A sensor cable runs over a pulley at the top of a stacker's moving mast. This part holds the pulley above the mast's crossbar. Datum: the middle of the crossbar's top face, x forward.

- The crossbar is 50 mm wide, of weldable steel.
- The pulley's axis lies at x -60, 62 mm up. Its stub, 20 mm across, is welded to a face 20 mm beside the pulley's middle plane.
- The pulley is 118 mm across its flanges.
- The cable pulls down on both sides, 200 N together at most.
- The mast's uprights end 125 mm above the crossbar, and nothing should stand higher.

100 a year.

The load is small and the pulley sits to one side of the bar, so a flat plate that leans back to it is enough. I cut it by laser from 8 mm S235, which welds well to both crossbar and stub.

The foot is 38 mm long on a 50 mm bar, which leaves 6 mm at each end for the weld. From there the plate slants back to the stub, with its rounded top edge 84 mm up, below the ends of the uprights.

At the foot, 200 N acts 60 mm behind the middle and 24 mm beside the plate's centre. Those give 12 N m / 1,925 mm³ = 6 MPa along the plate and 4.8 N m / 405 mm³ = 12 MPa across it. Strength would allow a thinner plate; 8 mm keeps the pulley from swaying and takes the stub's weld without warping.

CAD program (CadQuery, mm):

```python
"""Pulley bracket, drawn where it stands in the stacker: the middle of the crossbar's top face lies at x -36, z 1720, and y = 0 is the middle of the plate."""

import cadquery as cq

MAST = (120, 40, 14)
MAST_X = (-125, -121)
CROSSBAR = (50, 60)
CROSSBAR_Z = 1660
SHEAVE_AT = (-96, 1782)


def crossbar_x():
    return MAST_X[1] + (MAST[0] + CROSSBAR[0]) / 2


(x, z), low, half = SHEAVE_AT, CROSSBAR_Z + CROSSBAR[1], CROSSBAR[0] / 2 - 6
bracket = (
    cq.Workplane("XZ")
    .polyline([(crossbar_x() - half, low), (crossbar_x() + half, low), (x + 16, z + 22), (x - 22, z + 22), (x - 22, z - 14)])
    .close()
    .extrude(4, both=True)
    .edges("|Y")
    .edges(">Z or <X")
    .fillet(12)
)

result = bracket
```
